Two equal side plates hold a pair of track rollers and let them rock about a pivot; design that plate. Seen from the side with the pivot as origin, the roller axles lie at (-10, -8) and (13.5, -8) mm. At all three points an M1.6 bolt with a 5 mm flange clamps the plate against the end of a 3 mm sleeve. The rubber track's inner face runs 15 mm below the pivot, and stones can push it up between the rollers. The pair of plates carries up to 30 N at the pivot. It is splashed with wet sand. A vehicle has eight plates, so 1,600 a year.

This is a flat part with three holes, made in some number, so I laser-cut it from 1 mm stainless 304 sheet and paint it.

The outline is the triangle of the three axes, grown by 3.5 mm. That leaves 2.6 mm of metal round each 1.8 mm hole and covers the bolts' flanges. The lower edge would pass 3.5 mm above the track. I hollow it with an arc of 30 mm radius, which raises the clearance to 4.8 mm between the rollers, where a stone lifts the band.

Strength isn't the limit. One plate takes 15 N; the longer arm bends it with 6.4 x 13.5 = 86 N mm, and across the plate's 13.7 mm of height at the pivot that is about 3 MPa. The thickness is there for stiffness against side knocks.

The part in OpenSCAD (millimetres):

```openscad
// Bogie cheek.

$fn = 96;

SHEET = 1;
CLEAR_M16 = 1.8;
BAND = 2.2;
LUG_H = 2.3;
ROLLER_D = 14;
AXLE_Z = LUG_H + BAND + ROLLER_D / 2;
PIVOT_Z = 19.5;
BOGIE_ARMS = [10, 13.5];
CHEEK_R = 3.5;

drop = AXLE_Z - PIVOT_Z;
centres = [[0, 0], [-BOGIE_ARMS[0], drop], [BOGIE_ARMS[1], drop]];

module outline() {
    difference() {
        hull()
            for (c = centres)
                translate(c) circle(CHEEK_R);
        translate([(BOGIE_ARMS[1] - BOGIE_ARMS[0]) / 2, drop - CHEEK_R - 28.7])
            circle(30, $fn = 360);
        for (c = centres)
            translate(c) circle(CLEAR_M16 / 2);
    }
}

module cheek() {
    linear_extrude(SHEET, center = true) outline();
}

cheek();
```
